Each end of our transfer cart needs a wall that closes the frame and carries two warning lamps.

Put the datum at the middle of the wall's lower edge. The bent corner plates, 5 mm thick, begin 775 mm to each side, and their faces must run on smoothly. The wall stands on the frame's ledge, a flat bar 40 mm wide and 25 mm high, and will be welded to it. The underside of the deck is 593 mm up. Two girders end against the inside, their webs 140 mm to each side of the middle, and they will be welded to the wall.

The lamps sit 730 mm to each side and 235 mm up. Each has two M3 screws, 66 mm apart one above the other, and a lead in its middle that passes through a bush for a 12 mm hole. The wall carries no payload, but swinging crane loads may knock it. 60 a year, painted with the frame.

Nothing here calls for a bend or a stiffener. The girder ends already back the wall near its middle, and deck, ledge and corner plates hold its edges. So it is a flat, laser-cut rectangle of S235, 1,550 × 593 mm.

I make it 5 mm thick, like the corner plates, so that the butt welds grind flush and the face runs on without a step. That thickness also gives an M3 screw ten turns of thread, enough for a lamp without nuts behind.

Each lamp gets a 12 mm hole for its bushed lead and two M3 threads, 33 mm above and below it. The threads are drilled and tapped after the frame is welded, so that weld heat and spatter can't spoil them. The lead holes lie 45 mm from the sheet's ends, clear of the corner welds.

The part in OpenSCAD (millimetres):

```openscad
// End skirt.

$fn = 96;

WIDTH = 2000;
DECK_Z = 860;
DECK_T = 12;
UNDER_DECK = DECK_Z - DECK_T;
OVERHANG = 35;
CLEARANCE = 230;
LEDGE_H = 25;
SKIRT_Z = CLEARANCE + LEDGE_H;
SKIRT_H = UNDER_DECK - SKIRT_Z;
SKIRT_T = 5;
CHAMFER = 90;
RETURN = 100;
CORNER_REACH = OVERHANG + CHAMFER + RETURN;
END_SKIRT_L = WIDTH - 2 * CORNER_REACH;
LEAD_HOLE = 12;
LAMP_X = 730;
LAMP_Z = 490;
LAMP_SCREWS = 66;
LAMP_HOLES = [for (sx = [-1, 1], sz = [-1, 1]) [sx * LAMP_X, LAMP_Z - SKIRT_Z + sz * LAMP_SCREWS / 2]];

// A skirt's outline, standing on the X axis.
module skirt_sheet(length) {
    translate([-length / 2, 0])
        square([length, SKIRT_H]);
}

linear_extrude(SKIRT_T)
    difference() {
        skirt_sheet(END_SKIRT_L);
        for (s = [-1, 1])
            translate([s * LAMP_X, LAMP_Z - SKIRT_Z])
                circle(d = LEAD_HOLE);
        for (p = LAMP_HOLES)
            translate(p)
                circle(d = 3);
    }
```
